- Holds the lip seal at the front of a robot's wrist, where the tool flange turns against the fixed nose.
- Datum: the nose's front face and the wrist axis.
- Nose: aluminium, 80 mm outside, 72 mm bore, so its face is a land 4 mm wide. Threads can be put in it.
- Seal: 56 x 63 x 2.5 mm, pressed in; its lip runs on a 56 mm output that passes through the middle.
- Screw heads of the drive end 0.5 mm behind the datum, out to 69.5 mm diameter.
- The turning flange begins 3.5 mm ahead of the datum inside 71 mm diameter, and 4.5 mm ahead outside it.
- Turns at up to 350 degrees a second; no load but the seal's.
- In plain sight, in dust and oil mist. 600 a year.

There are 3.5 mm of depth for a seal 2.5 mm wide, and a land of 4 mm to fasten to. I make a stepped ring, turned from stainless tube: it stays bright without paint, which would eat into the gaps.

The hub is 71 mm across and 3 high, which leaves 0.5 mm to the flange. Its 63 mm seat ends on a lip 0.5 thick and 61 in bore, so the seal can't be pushed through on to the drive's screws.

The rim is 80 mm across and 1.5 thick. M2 screws sit on a 76 mm circle: their 3.8 mm heads just fit between the hub and the rim's edge, and stand 3.5 mm ahead of the nose, 1 mm short of the flange. Eighteen of them put one every 13 mm, so that the thin rim lies flat all round. The holes are drilled in a jig.

The part in build123d (millimetres):

```python
"""Seal retainer."""

import math
from types import SimpleNamespace as Sizes
from typing import NamedTuple
from build123d import *

PITCH = {2: 0.4, 2.5: 0.45, 3: 0.5, 4: 0.7, 5: 0.8, 6: 1, 8: 1.25, 12: 1.75}
LEAD_IN = 0.5
RINGS = {
    "S": Sizes(size=25, od=162, t=9, edge=4, seat=-21, spigot=122, deep=31, pcd=140, m=5, n=8, sunk=5.5, sink=10, screw=12, tapped=10),
    "E": Sizes(size=20, od=135, t=10, edge=2, seat=10, spigot=98, deep=3, pcd=108, m=4, n=8, sunk=5, sink=8, screw=12, tapped=8),
    "R": Sizes(size=17, od=114, t=14, edge=1, seat=14, spigot=96, deep=3, pcd=106, m=3, n=12, sunk=3.5, sink=6, screw=16, tapped=6.5),
    "T": Sizes(size=17, od=80, t=37.5, edge=0.3, seat=20, spigot=73, deep=2, pcd=66, m=3, n=6, sunk=21.5, sink=6, screw=25, tapped=8),
}
RETAINER = Sizes(t=3, rim=1.5, hub=71, seal=63, pcd=76, n=18)  # the bright ring on the wrist nose


class Cut(NamedTuple):
    """A machined feature, cut from its plane against the plane's z. Kinds: face, seat (a fit, with a lead-in), bore, drill, sink, notch (a sink that opens outward), slot (from one spot to the other), groove (round an island), ream, tap."""

    what: str
    kind: str
    plane: Plane
    d: float = 0
    depth: float = 0
    spots: tuple = ((0, 0),)
    island: float = 0


def top(z):
    return Plane.XY.offset(z)


def polar(r, angles):
    return [(r * math.cos(math.radians(a)), r * math.sin(math.radians(a))) for a in angles]


def bolt_circle(pcd, n, between=False):
    return polar(pcd / 2, [360 / n * (k + 0.5 * between) for k in range(n)])


def drilled_depth(cut):
    """A tapped hole is drilled three pitches deeper than its thread."""
    return cut.depth + 3 * PITCH[cut.d]


def machine(cuts):
    """Takes the machined features out of the part that is being built."""
    for cut in cuts:
        if cut.kind == "face":
            continue
        r = cut.d / 2
        if cut.kind == "notch":
            extrude([cut.plane * belt([(x, y, r), (1.2 * x, 1.2 * y, r)]) for x, y in cut.spots], cut.depth, dir=-cut.plane.z_dir, mode=Mode.SUBTRACT)
            continue
        if cut.kind == "slot":
            extrude(cut.plane * belt([(x, y, r) for x, y in cut.spots]), cut.depth, dir=-cut.plane.z_dir, mode=Mode.SUBTRACT)
            continue
        if cut.kind == "tap":
            core = r - PITCH[cut.d] / 2
            tool = [(r, 0), (r, -cut.depth), (core, -cut.depth), (core, -drilled_depth(cut)), (0, -drilled_depth(cut) - 0.36 * core)]
        elif cut.kind == "seat":
            tool = [(r + LEAD_IN, 0), (r, -LEAD_IN), (r, -cut.depth), (0, -cut.depth)]
        else:
            tool = [(r, 0), (r, -cut.depth), (0, -cut.depth)]
        hole = ring(cut.island, cut.d, -cut.depth, 0) if cut.island else turned([(0, 0), *tool])
        with Locations([cut.plane.location * Pos(*spot) for spot in cut.spots]):
            add(hole, mode=Mode.SUBTRACT)


def outline_of(points):
    """A face from corners (u, v) or (u, v, radius)."""
    face = Face(Wire.make_polygon([p[:2] for p in points]))
    for p in points:
        if len(p) > 2:
            face = face.fillet_2d(p[2], [face.vertices().sort_by_distance((*p[:2], 0))[0]])
    return face


def turned(profile):
    """A solid of revolution about z from (radius, z) corners."""
    return Solid.revolve(Plane.XZ * outline_of(profile), 360, Axis.Z)


def ring(bore, od, z0, z1):
    return turned([(bore / 2, z0), (od / 2, z0), (od / 2, z1), (bore / 2, z1)])


def chamfered(corners):
    """(radius, z) corners, with those that name a third size broken by so much."""
    out = []
    for before, here, after in zip(corners[-1:] + corners, corners, corners[1:] + corners[:1]):
        for other in (before, after) if len(here) > 2 else ():
            share = here[2] / math.dist(here[:2], other[:2])
            out.append(tuple(h + (o - h) * share for h, o in zip(here[:2], other)))
        out += [here] * (len(here) == 2)
    return out


def belt(circles, grow=0, z=0):
    """The face inside a belt laid anticlockwise round circles (x, y, radius; hollow if negative)."""
    circles = [(Vector(x, y, z), r + grow) for x, y, r in circles]
    normals = []
    for (a, ra), (b, rb) in zip(circles, circles[1:] + circles[:1]):
        lean = round((ra - rb) / (b - a).length, 12)
        normals.append(math.atan2((b - a).Y, (b - a).X) - math.acos(lean))
    edges = []
    for k, (centre, r) in enumerate(circles):
        start, stop = normals[k - 1], normals[k]
        sweep = (stop - start) % math.tau if r > 0 else -((start - stop) % math.tau)
        ways = [Vector(math.cos(t), math.sin(t)) for t in (start, start + sweep / 2, stop)]
        edges.append(Edge.make_three_point_arc(*(centre + way * r for way in ways)))
        onward, r_onward = circles[(k + 1) % len(circles)]
        leave, arrive = centre + ways[2] * r, onward + ways[2] * r_onward
        if (arrive - leave).length > 1e-4:
            edges.append(Edge.make_line(leave, arrive))
    return Face(Wire(edges))


def retainer_section():
    k, rim = RETAINER, RINGS["T"].od / 2
    return chamfered([(k.seal / 2 - 1, 0, 0.4), (rim, 0), (rim, k.rim), (k.hub / 2, k.rim), (k.hub / 2, k.t), (k.seal / 2, k.t, 0.3), (k.seal / 2, LEAD_IN), (k.seal / 2 - 1, LEAD_IN)])


def retainer_cuts():
    return [Cut("nose screws", "drill", top(RETAINER.rim), 2.2, RETAINER.rim, bolt_circle(RETAINER.pcd, RETAINER.n))]


section = retainer_section()
cuts = retainer_cuts()

with BuildPart() as piece:
    with BuildSketch(Plane.XZ):
        Polygon(*section, align=None)
    revolve(axis=Axis.Z)
    machine(cuts)

result = piece.part
```
